- Lift-off door leaf of an electrical box on a machine that is hired out; strangers must not get in.
- Datum: the middle of the leaf.
- It closes an opening 730 x 370, centred on the datum, in a flat wall 820 long. The wall ends 222 below the datum and 218 above.
- Foam strip between leaf and wall: 10 wide, squeezed from 3 to 2.
- Two hooks and two cross stiffeners hold it from behind. The upper stiffener reaches 142 above the datum.
- Cam lock: barrel 19 with two flats 16 apart, its nut 22 across flats. Its cam reaches 35 from the barrel's axis and must catch behind the opening's top edge. A step on the cam, 16 wide, ends 25 from the axis and must lie just under that edge: it keeps the locked door from being lifted off its hooks, which reach 12 down behind the opening's lower edge.
- Splashes, knocks in transport.
- One in each machine: 200 a year.

With stiffeners behind it the leaf can be plain flat sheet: 1.2 mm DC01, laser-cut, no folds. At 760 x 400 it laps the opening by 15 all round, enough for the 10 mm foam, and stays inside the wall's outline by 18 or more. The corners are rounded by 4, and the outline is broken by 0.3, because the door is lifted by its edges.

The lock's height has little freedom. The nut must clear the stiffener's edge at 142: its corners reach 12.7, so the axis has to be above 155. The cam must catch an edge at 185. At 158 the nut clears by 3 mm and the cam overlaps by 35 - 27 = 8 mm. The cam's step then ends 27 - 25 = 2 mm under the edge, so the locked door lifts by only 2 mm where its hooks need 12. As the key turns, the step's corners swing at √(25² + 8²) = 26.2 and pass the edge by 0.8 mm, so the axis can't go above 158.7.

The hole is 19.2 across with flats 16.2 apart. The flats stop the barrel from turning with the key, so nobody can work the lock loose.

The model, in build123d:

```python
"""Door."""

from functools import cache
from build123d import *

SHEET = 1.2  # sheet of the box and the covers
EDGE_BREAK = 0.3  # on cut edges that a hand meets
DOOR_W = 760
DOOR_H = 400
DOOR_Z = 222
LOCK_Z, LOCK_HOLE, LOCK_FLAT = 380, 19.2, 16.2


def break_edges(sheet, thick, size):
    """Chamfers the cut edges on both sides of the sheet that is being built; size 0 leaves it as the laser cuts it."""
    if size:
        rims = [face for face in sheet.faces() if face.area < thick * sum(edge.length for edge in face.edges()) / 2]
        edges = [edge for face in rims for edge in face.edges()]
        chamfer([edge for edge in edges if abs(edge.length - thick) > 0.01 and not edge.is_closed], size)  # leaves out full circles; the lock's hole has flats, so its edges are broken too


@cache
def make_door(edge=EDGE_BREAK):
    with BuildPart() as door:
        with BuildSketch():
            RectangleRounded(DOOR_W, DOOR_H, 4)
        extrude(amount=SHEET)
        with BuildSketch(), Locations((0, LOCK_Z - DOOR_Z)):
            Circle(LOCK_HOLE / 2)
            Rectangle(LOCK_FLAT, LOCK_HOLE + 1, mode=Mode.INTERSECT)
        extrude(amount=SHEET, mode=Mode.SUBTRACT)
        break_edges(door, SHEET, edge)
    return door.part


result = make_door()
```
